Four small rollers stop a swivelling machine body from rocking on its base; this is one of them.
- It turns on a fixed steel pin, 4 mm in diameter and 24 long, with the axis 8 mm above the base's flat top of glass-filled nylon.
- The slot round it is 8.9 mm wide and 18 long at the top, and narrows to 8.6 by 17.7 at the bottom.
- Worst load: 200 N, when somebody pushes the full hopper sideways.
- Slow swings of 25° each way, a few thousand in a session, with no service.
- Felt dust, grit and dew; no grease, which would hold the dust.
- 16,000 a year.

It has to run dry on steel for years, so I mould it in acetal, which slides well without grease and takes up little water. The axis height fixes the diameter at 16 mm. A width of 8 mm leaves 0.45 mm on either side at the top of the slot, and 0.3 at the bottom.

The bore is 4.2 mm, 0.2 over the pin. At 200 N the pressure on the pin is 200 / (4 x 8) = 6.25 MPa, modest for such slow turning.

A solid roller would sink as it cools and come out of round. So hub and rim are about 2 mm thick, joined by a 2.4 mm web. The tread falls 0.1 mm from the middle to each edge. That crown keeps the load off the edges if the pin lies slightly askew, and the mould parts along it, with draft both ways. The gate sits on the hub, away from the running surface.

CAD program (CadQuery, mm):

```python
"""Roller, drawn on end: z is the pin's axis, which lies level in the machine, and the origin is the roller's middle."""

import cadquery as cq

ROLLER_D, ROLLER_W, ROLLER_PIN = 16, 8, (4, 24)

r, w, bore = ROLLER_D / 2, ROLLER_W / 2, ROLLER_PIN[0] / 2 + 0.1

result = (
    cq.Workplane("XZ")
    .polyline([(bore, -w), (bore + 1.8, -w), (bore + 2, -1.2), (r - 2.2, -1.2), (r - 2, -w), (r - 0.1, -w), (r, 0),
               (r - 0.1, w), (r - 2, w), (r - 2.2, 1.2), (bore + 2, 1.2), (bore + 1.8, w), (bore, w)])
    .close()
    .revolve(360, (0, 0, 0), (0, 1, 0))
)
```
